Turning this screw by hand sets the jaw opening of a pair of locking pliers, and the setting must not drift under load. It runs in 13 mm of M10 × 1.5 thread that starts at the handle's tail end, the datum, and its inner end has to reach from 14 to 43 mm inside that end. There it pushes squarely on a link's round heel, 5 mm thick and of 6.3 mm radius, which presses back with 17.8 kN along the axis at the proof load; side forces go elsewhere. The tool may be 20 mm thick at most, is used with oily fingers in the damp, and sells 200,000 a year.

In the shank the load is plain compression: 17,800 / 58 = 307 MPa on the thread's stress area. Bolt steel 23MnB4, hardened and tempered to class 10.9 with a yield of about 940 MPa, suits that, and it can be cold headed in two blows with thread and knurl rolled. Nothing is turned. Nickel plating protects it.

The shank is 46 mm long, so at the innermost setting the knob still stands 3 mm clear of the tail. The thread starts 2.25 mm from the knob, so its run-out never enters the tail. The lead angle of 3 degrees keeps the setting without a lock nut.

The inner end is flat and 8 mm across, wider than the 5 mm heel, so the heel bears over its whole thickness. Even so, a round heel on a flat end touches along a line, where an elastic contact would reach about 4,600 MPa at the proof load. The end yields there and takes a shallow groove, until the pressure falls to some three times the yield, 2,800 MPa: 17,800 / (5 × 2,800) = 1.3 mm wide and about 0.03 mm deep. A slight turn of the knob makes up for that. The knob is 15.8 mm across and 7.5 mm long. Its raised diamond knurl brings it to about 16.5 mm, inside the 20 mm limit, and gives oily fingers a hold.

The model, in CadQuery:

```python
"""Adjusting screw.

Z = 0 is the knob's inner face, and +Z runs to the point. At the innermost
setting the handle's tail end, the brief's datum, lies at Z = 3.
"""

from math import pi
import cadquery as cq

THREAD_D, PITCH = 10, 1.5
KNOB_D = 15.8
KNOB_H = 7.5
KNOB_EDGE = 0.8
KNURL_TEETH, KNURL_ROWS, KNURL_H = 34, 7, 0.4
SCREW_L, POINT_D = 46, 8  # its flat end meets the link's heel


def screw_section(thread_d=THREAD_D):
    """Half the screw's section, from the face of the knob toward the point."""
    return (
        cq.Workplane("XZ")
        .polyline([
            (0, -KNOB_H),
            (KNOB_D / 2, -KNOB_H),
            (KNOB_D / 2, 0),
            (thread_d / 2, 0),
            (thread_d / 2, SCREW_L - PITCH),
            (POINT_D / 2, SCREW_L),
            (0, SCREW_L),
        ])
        .close()
    )


pitch = pi * KNOB_D / KNURL_TEETH
diamond = (
    cq.Workplane("YZ", origin=(-0.05, 0, 0))
    .polygon(4, 2 * 0.48 * pitch)
    .extrude(KNURL_H, taper=45)
)

screw = screw_section().revolve(360, (0, 0, 0), (0, 1, 0))
# the corner between shank and knob, then both rims of the knob
screw = screw.edges(cq.selectors.RadiusNthSelector(1)).edges("<Z").fillet(0.5)
screw = screw.edges(cq.selectors.RadiusNthSelector(-1)).fillet(KNOB_EDGE)

for row in range(KNURL_ROWS):
    z = (row - KNURL_ROWS // 2) * pitch / 2 - KNOB_H / 2
    teeth = (
        cq.Workplane("XY", origin=(0, 0, z))
        .polarArray(KNOB_D / 2, row * 180 / KNURL_TEETH, 360, KNURL_TEETH)
        .eachpoint(lambda loc: diamond.val().moved(loc), True)
    )
    screw = screw.union(teeth)

result = screw
```
